- In the elbow of a toy robot, this part makes the forearm stay where a child sets it. It doesn't turn; the forearm's knuckle turns under it.
- Datum: the elbow axis and the floor of the knuckle's round pocket. The pocket is 18.2 mm across.
- The floor has 24 radial grooves, 15° apart, from radius 5.6 to 8.7 mm. Each is 0.5 mm deep and 1.3 mm wide at the top, with 45° flanks. The knuckle is ABS.
- A fixed post, 7.9 mm across, stands on the axis. A key 1.8 mm wide and 10 mm long runs across it.
- A coil spring, 13.6 mm outside and of 1.2 mm wire, presses down with 16 N from 2.4 mm above the floor.
- The joint should hold about 0.16 N m and click over by hand, greased, for years of play.
- 200,000 a year.

Holding torque comes from spring force, radius, flank angle and friction, both on the flanks and on the key, whose ends take the torque 5 mm from the axis. With 45° flanks and greased friction near 0.1, the flanks count for 0.9 / 1.1 = 0.82, less 0.1 × 7.15 / 5 = 0.14 for the key. So it is 16 N × 7.15 mm / (0.82 − 0.14) = 0.17 N m, which suits the target. Dry, with friction near 0.2, it would be 16 N × 7.15 mm / (0.67 − 0.29) = 0.30 N m, so the joint needs its grease.

I use six teeth, not 24. Six spaced evenly drop into every fourth groove, so the joint still stops each 15° while each tooth stays a simple ridge: 0.5 mm high, 0.3 mm wide at its top, from radius 5.8 to 8.5 mm.

The washer is 17.4 mm across, 0.4 mm clear of the pocket's wall, and 2.4 mm thick, which fills the height under the spring. Its 8.3 mm bore slides on the post. A slot of 2.05 × 10.3 mm takes the key, so it can rise 0.5 mm over each groove but can't turn.

Acetal slides well on ABS and wears little. It is injection moulded, with the teeth formed in the mould's core.

The model, in build123d:

```python
"""Detent washer."""

from build123d import *

ELBOW_POST_D, ELBOW_KEY = 8, (1.8, 10)
DETENT_D = 17.4
DETENT_T = 2.4
DETENT_RING = (5.8, 8.5)
RIDGE_BASE, RIDGE_TOP, RIDGE_HIGH, RIDGES = 1.3, 0.3, 0.5, 6  # face teeth: width at root and at tip, height, count


def ridges(count, radii, z, way, over=0.0):
    """Radial face teeth that stand on the level z and point along way; with over, the grooves that take them."""
    section = [(s * (RIDGE_BASE / 2 + 0.1), z - way * 0.1) for s in (1, -1)] + [(s * RIDGE_TOP / 2, z + way * RIDGE_HIGH) for s in (-1, 1)]
    tooth = Solid.extrude(Face(Wire.make_polygon([(radii[0] - over, y, h) for y, h in section])), (radii[1] - radii[0] + 2 * over, 0, 0))
    return [tooth.rotate(Axis.Z, 360 * k / count) for k in range(count)]


with BuildPart() as washer:
    with BuildSketch():
        Circle(DETENT_D / 2)
        Circle(ELBOW_POST_D / 2 + 0.15, mode=Mode.SUBTRACT)
        Rectangle(ELBOW_KEY[0] + 0.25, ELBOW_KEY[1] + 0.3, mode=Mode.SUBTRACT)
    extrude(amount=DETENT_T)
    add(ridges(RIDGES, DETENT_RING, 0, -1))

result = washer.part
```
